One housing serves the camera's pan and tilt drives: 200,000 a year. Datum: shaft axis, mounting face z = 0, load on the +z side.

- Mounting: round hole, radius 11.55 or more; screws at (±11.3, 9.5) and (0, -23.8).
- Shaft: two 10 x 19 x 5 bearings, outer faces at z = -2 and 10.5, preloaded toward each other.
- Worm, along x at y = -15.25, z = -9.8, 7.5 mm across: 3 x 7 x 3 bearing at x = 12 to 15; 8 mm bush, 4 long, from x = -12.6. A leaf spring, screwed on at x = -12, y = -26.25, swings the worm about its bearing into the wheel.
- Belt: middle at x = 14.8; its pull must not swing the worm. Pulley cavity: radius 5.
- Motor: y = -36.75, face at x = 9.5, ears 20 apart; belt adjustable.
- Flag: radius 11.3, z = -4.3; sensor at +y, one screw.
- Pan only: cable clip.

Room: 36 mm wide. Moment: 4.2 N m.

All seats must keep their places to each other, so they are in one moulding of PBT-GF30, which is stiff and shrinks little. Moulding them to size saves boring 200,000 pieces.

A tube of radius 11.5 mm holds both shaft bearings, 0.06 mm tight, against a shoulder between them. The moment puts several hundred newtons on each, so 3 mm pads lead to the screws, and a curved rib round the flag's path carries the bending into two cheeks.

The cheeks hold worm and motor. The worm's bearing sits in a snout 9.2 mm across that reaches into the pulley, so its centre is only 1.3 mm from the belt's middle. The bush's slot lets it float 0.6 mm, and the worm goes in through it. Slots for the motor's screws give 1 mm of belt adjustment.

Two low ribs keep the sensor from turning about its screw. A post takes the cable clip. Slides form the side openings. The moulded seats scatter, and must be tuned on the first mouldings.

CAD program (CadQuery, mm):

```python
"""Drive housing."""

import math
import cadquery as cq

WALL = 2
RIB_DRAFT = 0.6
PILOT, BOSS = 1.75, 5  # for 2.2 tapping screws
MODULE = 0.5
TEETH = 48
WORM_PITCH_D = 6.5
WORM_Y = -(MODULE * TEETH + WORM_PITCH_D) / 2
WORM_Z = -9.8
THRUST_D = 7
THRUST_W = 3
THRUST_AT = 12
SNOUT_D, SNOUT_END, SNOUT_TIGHT = 9.2, THRUST_AT + THRUST_W + 0.8, 0.03  # holds the worm's bearing inside the large pulley, so that the belt's pull doesn't swing the worm
BUSH_D = 8
BUSH_FLOAT = 0.6
LEAF_REACH = 11
TAKE_UP = 1
MOTOR_AT = 21.5
MOTOR_EARS = 20
CHEEK_X, CHEEK_T, CHEEK_H = 9.5, 2.5, 13.6
HOUSING_R, HOUSING_L, TUBE_R, TUBE_H = 17.5, 51, 11.5, 10.5
BEARING_D, BEARING_W = 19, 5  # ball bearing 6800
SEAT_TIGHT = 0.06
BOLT_HOLE = 2.7
FLAG_R = 11.3
SENSOR_SCREW = (5, 14.3)
SENSOR_BOSS = 3.6
SENSOR_Y, SENSOR_W, SENSOR_L, SENSOR_RIB = 13.25, 4.5, 6.5, 1.5
CLAMP_SCREW = (-5.5, 14.3, -13)
MOUNTS, MOUNT_T = [(-11.3, 9.5), (11.3, 9.5), (0, -23.8)], 3
WORM = cq.Plane(origin=(0, WORM_Y, WORM_Z), xDir=(0, -1, 0), normal=(1, 0, 0))


def sector(inner, outer, middle, angle):
    """A flat piece of a ring, angle wide about the direction middle."""
    start, mid, end = (math.radians(middle + turn) for turn in (-angle / 2, 0, angle / 2))

    def at(r, a):
        return r * math.cos(a), r * math.sin(a)

    return (
        cq.Workplane()
        .moveTo(*at(inner, start))
        .threePointArc(at(inner, mid), at(inner, end))
        .lineTo(*at(outer, end))
        .threePointArc(at(outer, mid), at(outer, start))
        .close()
    )


def turned(*profile):
    """A profile of (radius, z) corners revolved about z."""
    return cq.Workplane("XZ").polyline(profile).close().revolve(360, (0, 0, 0), (0, 1, 0))


def motor_holes():
    return (
        cq.Workplane(WORM)
        .workplane(offset=CHEEK_X - 0.5)  # slots, along which the motor is drawn with 2 N to set the belt
        .center(MOTOR_AT, 0)
        .slot2D(TAKE_UP + 6.3, 6.3)
        .rarray(MOTOR_EARS, 1, 2, 1)
        .slot2D(TAKE_UP + 2.3, 2.3)
        .extrude(10)
    )


def worm_holes():
    """The slot of the worm's bush, through which the worm goes in, the seat of its bearing, and the pilot hole of the leaf's screw."""
    seat, shoulder, end = (THRUST_D - SNOUT_TIGHT) / 2, THRUST_AT + THRUST_W, SNOUT_END + 0.5
    slot = (
        cq.Workplane(WORM)
        .workplane(offset=0.5 - CHEEK_X)
        .center(-0.1, 0)
        .slot2D(BUSH_FLOAT + BUSH_D + 0.1, BUSH_D + 0.1)
        .extrude(-10)
    )
    bore = turned((0, -CHEEK_X), (seat + 0.5, -CHEEK_X), (seat + 0.3, THRUST_AT - 0.6), (seat, THRUST_AT), (seat, shoulder), (2.8, shoulder), (2.8, end), (0, end))
    pilot = (
        cq.Workplane(WORM)
        .workplane(offset=-CHEEK_X - CHEEK_T)
        .center(LEAF_REACH, 0)
        .circle(PILOT / 2)
        .extrude(7, both=True)
    )
    return slot.union(cq.Workplane(obj=bore.val().moved(cq.Location(WORM)))).union(pilot)


lean, seat = -(WORM_Z + WALL) * math.tan(math.radians(RIB_DRAFT)), (BEARING_D - SEAT_TIGHT) / 2
outside, post, leaf_y = CHEEK_X + CHEEK_T, CLAMP_SCREW[:2], WORM_Y - LEAF_REACH


def plate(thick):
    return (
        cq.Workplane()
        .center(0, -HOUSING_L / 2)
        .rect(2 * (outside + 1), HOUSING_L)
        .extrude(-thick)
        .edges("|Z")
        .fillet(1)
        .union(cq.Workplane().circle(HOUSING_R).extrude(-thick))
        .union(cq.Workplane().center(*post).circle(BOSS / 2).extrude(-thick))
    )


# pads from the tube to the screws
pads = (
    cq.Workplane(origin=(0, 0, -MOUNT_T))
    .pushPoints(MOUNTS + [(0, WORM_Y)])
    .cylinder(MOUNT_T, 6, centered=(True, True, False))
    .intersect(plate(MOUNT_T))
    .cut(cq.Workplane().circle(BEARING_D / 2 + 0.4).extrude(-MOUNT_T))
)
housing = plate(WALL).union(pads).union(cq.Workplane(obj=cq.Solid.makeCone(TUBE_R, TUBE_R - 0.12, TUBE_H)))

# a rib round the flag's path carries the tube's bending into the cheeks
rib = sector(FLAG_R + 0.5, FLAG_R + 2.5, -90, 230).extrude(-3.3, taper=RIB_DRAFT)
housing = housing.union(rib.translate((0, 0, -WALL)))

# cheeks for worm and motor, thickened at the bearing and the leaf's screw
for side, thick, start, end in ((1, CHEEK_T, -10, 1 - HOUSING_L), (1, 3.8, -10, -20.5), (-1, CHEEK_T, -9.3, leaf_y), (-1, 4.2, leaf_y + 2.4, leaf_y - 2.4)):
    housing = housing.union(
        cq.Workplane(origin=(side * (outside - thick / 2), (start + end) / 2, -WALL))
        .rect(thick + 2 * lean, start - end)
        .extrude(-CHEEK_H, taper=RIB_DRAFT)
    )

# snout for the worm's bearing
housing = housing.union(
    cq.Workplane(WORM)
    .workplane(offset=outside - 0.5)
    .circle(SNOUT_D / 2)
    .extrude(SNOUT_END - outside + 0.5, taper=RIB_DRAFT)
)

# post of the cable clamp
housing = housing.union(
    cq.Workplane(origin=CLAMP_SCREW).circle(2.3).extrude(-CLAMP_SCREW[2] - WALL, taper=-RIB_DRAFT)
)
housing = housing.union(cq.Workplane(origin=(*SENSOR_SCREW, -WALL)).circle(2.3).extrude(-SENSOR_BOSS))

# a rib on each side of the sensor keeps it from turning about its screw
housing = housing.union(
    cq.Workplane(origin=(0, SENSOR_Y, -WALL))
    .rarray(SENSOR_W + 0.2 + SENSOR_RIB, 1, 2, 1)
    .rect(SENSOR_RIB, SENSOR_L)
    .extrude(-1.2, taper=RIB_DRAFT)
)

# bearing seats with their lead-ins
bearing = turned((0, 0), (seat + 0.3, 0), (seat, 0.6), (seat, BEARING_W), (0, BEARING_W))
housing = housing.cut(bearing.translate((0, 0, -WALL)))
housing = housing.cut(bearing.rotate((0, 0, 0), (1, 0, 0), 180).translate((0, 0, TUBE_H)))

holes = (
    cq.Workplane()
    .circle(BEARING_D / 2 - 1.2)
    .pushPoints([SENSOR_SCREW, post])
    .circle(PILOT / 2)
    .pushPoints(MOUNTS)
    .circle(BOLT_HOLE / 2)
    .extrude(20, both=True)
)
housing = housing.cut(holes).cut(motor_holes()).cut(worm_holes())

result = housing
```
